We need the plate that closes the drive end of a slide and carries the motor. Take x from the middle, z from the table, depth from the bed's end face.

The screw axis is at z 43. Either motor must fit on it:
- NEMA 34: 73.025 mm spigot, M5 on a 69.6 mm square, shaft up to 37 mm long.
- NEMA 23: 57 mm flange, 38.1 mm spigot, M4 on a 47.14 mm square, shaft 20.6 mm long.

The screw's end lies 27 mm inside the bed. The 30 mm coupling can start 1 mm inside, and must grip 11.5 mm of shaft.

The bed offers M5 threads at x ±47, z 11.5 and x ±40, z 55.5, and 4 mm dowels standing out 6 mm at x ±41, z 5.5. Between them it is an open channel: floor at z 14 out to x ±26.5, rail seats at z 16 out to x ±42.5, then ledges and wall feet up to z 19.5. The walls' inner faces are at x ±56.5; from z 46 they step in to x ±41.5, and between z 50 and 61 to x ±37. A cover, 1.8 mm thick, 108 mm wide and up to z 84, has M3 threads in 6.5 mm bosses at x ±46, z 76.6. Fixture plates pass at z 87.5. The motor reacts with 4.5 N m. 1,200 a year.

The two shafts pull the thickness in opposite ways. A 37 mm shaft must stop short of the screw, 27 mm inside, so its flange has to stand at least 10 mm out; I make the plate 11. From there the short NEMA 23 shaft would give the coupling only 20.6 − 11 − 1 = 8.6 mm. So that motor sits on the floor of a 4 mm recess and gives 12.6 mm.

The recess is also the NEMA 34 pilot, bored to 73.06 mm. The corners of a 57 mm flange reach 40.3 mm from the axis, beyond that circle, so four 12 mm lobes make room for them. The inner pilot is 38.14 mm and lets the coupling through.

I mill it from 6061-T6 plate. The dowel holes are bored with the small pilot, from the inside, which puts the NEMA 23 on the screw's axis. The recess opens the other way, so the plate is turned over and set true to the small pilot before the NEMA 34 pilot is bored. A 3 mm pad on the inside enters the channel and the cover. The foot stays 0.2 mm off the table.

CAD program (build123d, mm):

```python
"""Motor plate. y runs inward from its outer face; the bed's end face is at y = 11."""

from math import radians, tan
from build123d import *

WIDTH = 120
HALF = WIDTH / 2
AXIS_Z = 43
EDGE = 0.4  # broken edges
LEAD_IN = 0.5  # mouths of bores and ends of shafts
FIT = 0.02  # play of a sliding fit, interference of a pressed one
CLEAR = {3: 3.4, 4: 4.5, 5: 5.5}
SUNK_HEAD = {3: 5.5}
DRILL_POINT = 140
PLATE_T = 11
PAD_T, PAD_Z = 3, 74.5  # raised pad that enters the channel and the cover
PLATE_FULL = PLATE_T + PAD_T
ROOF_X, EAVE_Z, CROWN_Z = 54, 79, 84
ROOF = [(ROOF_X, EAVE_Z, 5), (30.5, 82.3, 5.5), (28, CROWN_Z, 2), (0, CROWN_Z)]
PLATE_LIFT = 0.2  # only the base bears on the table
FLANK = [(HALF, PLATE_LIFT, 1), (HALF, 18.5), (HALF - 0.5, 20), (HALF - 0.5, 36.5), (HALF, 38), (HALF, 47, 2), (ROOF_X, 53, 6)]
FOOT_X, RELIEF_Z, RELIEF_RAMP = 19.5, 1, 3  # the underside is relieved between two feet
PLATE_CBORE = (9.5, 5.5)
PLATE_DOWEL, PLATE_DOWEL_DEPTH = (41, 5.5), 7  # holes for the bed's two dowels, which put the plate on the screw's axis
NEMA34_PILOT, NEMA34_SQUARE, RECESS_DEPTH, RECESS_EDGE = 73.06, 69.6, 4, 0.3  # NEMA 34 motor face; bored H7 for a spigot of 73.025
NEMA23_PILOT, NEMA23_SQUARE = 38.14, 47.14  # NEMA 23 motor face, on the floor of the recess; bored H7 for a spigot of 38.1
LOBE_SQUARE, LOBE_D = 51, 12  # room for the corners of a NEMA 23 flange
FLOOR_Z = 14
SEAT_X = 26.5
SIDE_T, SHOULDER_T = 3.5, 2.5
SHOULDER_Z = 48.5
WALL_IN, WALL_OUT, WALL_Z, WALL_UNDER_Z = 37, 44, 61, 51.5
UPPER_PORT = (40, 55.5)
LOWER_PORT = (47, 11.5)
WALL_FOOT_T = 5
GROOVE_Z = 14.5
COVER_T = 1.8
COVER_PORT = (46, 76.6)
CRADLE_D, CRADLE_RISE = 8.5, 0.8  # notches in the pad, raised to bear the cover's bosses in line with their screws
DOWEL_D = 4
DOWEL_L = 12
DOWEL_PILOT = (3.8, 7.5)


def both(x, *rest):
    """A place on the left and its twin on the right."""
    return [(-x, *rest), (x, *rest)]


def square(side, z=0):
    return [place for up in (-1, 1) for place in both(side / 2, z + up * side / 2)]


PORTS = both(*UPPER_PORT) + both(*LOWER_PORT)


def front(y=0):
    """A face that looks toward the motor; its coordinates are x and z."""
    return Plane.XZ.offset(-y)


def back(y):
    """A face that looks away from the motor; its coordinates are -x and z."""
    return Plane((0, y, 0), x_dir=(-1, 0, 0), z_dir=(0, 1, 0))


def outline(corners):
    with BuildSketch() as sketch:
        Polygon(*[corner[:2] for corner in corners], align=None)
        for x, y, radius in (corner for corner in corners if len(corner) == 3):
            fillet(sketch.vertices().sort_by_distance((x, y, 0))[0], radius)
    return sketch.sketch


def symmetric(half):
    right = [corner for corner in half if corner[0]]
    return outline(right + [(-x, *rest) for x, *rest in reversed(right)])


def turned(corners):
    """A solid of revolution about z, from (radius, z) corners."""
    with BuildPart() as part:
        with BuildSketch(Plane.XZ):
            add(outline(corners))
        revolve(axis=Axis.Z)
    return part.part


def bored(*steps, lead=LEAD_IN, point=False):
    """The room of a hole below z = 0: (diameter, depth) steps under a chamfered mouth."""
    corners, z = [(0, 0)] + [(steps[0][0] / 2 + lead, 0)] * (lead > 0), lead
    for d, depth in steps:
        corners += [(d / 2, -z), (d / 2, -depth)]
        z = depth
    return turned(corners + [(0, -z - point * steps[-1][0] / 2 / tan(radians(DRILL_POINT / 2)))])


def countersunk(d, depth):
    return bored((CLEAR[d], depth), lead=(SUNK_HEAD[d] - CLEAR[d]) / 2)


def dowel_hole(d, depth=DOWEL_L / 2):
    return bored((d, depth), DOWEL_PILOT, lead=EDGE, point=True)


def relief(foot_x, stock=0):
    return [(0, RELIEF_Z), (foot_x - RELIEF_RAMP, RELIEF_Z), (foot_x + stock * RELIEF_RAMP / RELIEF_Z, -stock)]


def plate_outline():
    return symmetric([*relief(FOOT_X, -PLATE_LIFT), *FLANK, *ROOF])


def pad_outline():
    """It enters the channel clear of base and walls, guides the cover's skirts and cradles its bosses."""
    side, arm, skirt = WALL_IN - 0.5, WALL_Z + 0.5, ROOF_X - COVER_T - 0.3
    wide, neck = HALF - SIDE_T - 1, WALL_OUT - SHOULDER_T - 1
    low, under, lip = GROOVE_Z + WALL_FOOT_T + 1, SHOULDER_Z - SHOULDER_T - 1, WALL_UNDER_Z - 2
    with BuildSketch() as sketch:
        add(symmetric([(SEAT_X - 3, FLOOR_Z + 0.3, 2), (SEAT_X + 6, low, 3), (wide, low, 3), (wide, under, 2), (neck, under, 2.2),
                       (neck, lip, 1), (side, lip, 2.2), (side, arm, 2.2), (skirt, arm, 1), (skirt, PAD_Z, 2)]))
        with Locations(both(COVER_PORT[0], COVER_PORT[1] + CRADLE_RISE)):
            Circle(CRADLE_D / 2, mode=Mode.SUBTRACT)
    return sketch.sketch


def recess_outline():
    with BuildSketch() as sketch:
        with Locations((0, AXIS_Z)):
            Circle(NEMA34_PILOT / 2)
        with Locations(square(LOBE_SQUARE, AXIS_Z)):
            Circle(LOBE_D / 2)
    return sketch.sketch


def plate_blank():
    """The plate before its motor seats and dowel holes: the outer face at y = 0, the pad toward +y."""
    with BuildPart() as part:
        with BuildSketch(front()):
            add(plate_outline())
        extrude(amount=-PLATE_T)
        chamfer(part.faces().filter_by(Axis.Y).edges(), EDGE)
        with BuildSketch(front(PLATE_T)):
            add(pad_outline())
        extrude(amount=-PAD_T)
        chamfer(part.faces().sort_by(Axis.Y)[-1].edges(), EDGE)
        with Locations(front()):
            with Locations(PORTS):
                add(bored(PLATE_CBORE, (CLEAR[5], PLATE_T), lead=RECESS_EDGE), mode=Mode.SUBTRACT)
            with Locations(both(*COVER_PORT)):
                add(countersunk(3, PLATE_T), mode=Mode.SUBTRACT)
    return part.part


with BuildPart() as part:
    add(plate_blank())
    with BuildSketch(front()):
        add(recess_outline())
    extrude(amount=-RECESS_DEPTH, mode=Mode.SUBTRACT)
    chamfer(part.faces().sort_by(Axis.Y)[0].inner_wires().sort_by(SortBy.LENGTH)[-1].edges(), RECESS_EDGE)
    with Locations(back(PLATE_T)), Locations(both(*PLATE_DOWEL)):
        add(dowel_hole(DOWEL_D + FIT, PLATE_DOWEL_DEPTH), mode=Mode.SUBTRACT)
    with Locations(front()), Locations(square(NEMA34_SQUARE, AXIS_Z)):
        add(bored((5, PLATE_FULL), lead=EDGE), mode=Mode.SUBTRACT)
    with Locations(front(RECESS_DEPTH)):
        with Locations((0, AXIS_Z)):
            add(bored((NEMA23_PILOT, PLATE_FULL)), mode=Mode.SUBTRACT)
        with Locations(square(NEMA23_SQUARE, AXIS_Z)):
            add(bored((4, PLATE_FULL), lead=EDGE), mode=Mode.SUBTRACT)

result = part.part
```
